- Carries the ratings and wiring text of a stepper motor, read from one side.
- Sits on a painted steel cylinder, 55.8 mm across and 36 mm long, with 0.2 mm chamfers at both ends.
- Text needs a field of at least 30 x 55 mm.
- The motor's square flange is 56.2 mm wide, and the label must not stand out past it.
- The surface reaches 90 °C. Indoor air, occasional wiping.
- 20,000 a year.

Only 0.2 mm is free between the cylinder and the line of the flange. That rules out a riveted plate and points to a self-adhesive film. I use PET 0.1 mm thick, which leaves the other 0.1 mm free and stands the 90 °C surface.

The film is 34 mm wide. Centred on the 36 mm cylinder, it keeps 1 mm from each end, so its edges stay off the chamfers, where they would start to lift.

It wraps 132 degrees. At a radius of 27.9 mm that is 64 mm of length, enough for the text field with a margin at each end. A longer wrap would only put text where nobody can read it from that side.

The outline is a plain strip, cut on a steel-rule die and rolled on.

The model, in FreeCAD:

```python
"""Label."""

import FreeCAD as App
import Part
from FreeCAD import Vector

BODY_D = 55.8
LABEL_W = 34
LABEL_T = 0.1
LABEL_ARC = 132

outline = Part.makePolygon([
    Vector(BODY_D / 2, 0, 0),
    Vector(BODY_D / 2 + LABEL_T, 0, 0),
    Vector(BODY_D / 2 + LABEL_T, 0, LABEL_W),
    Vector(BODY_D / 2, 0, LABEL_W),
    Vector(BODY_D / 2, 0, 0),
])
label = Part.Face(outline).revolve(Vector(0, 0, 0), Vector(0, 0, 1), LABEL_ARC)

result = label
Part.show(result)
```
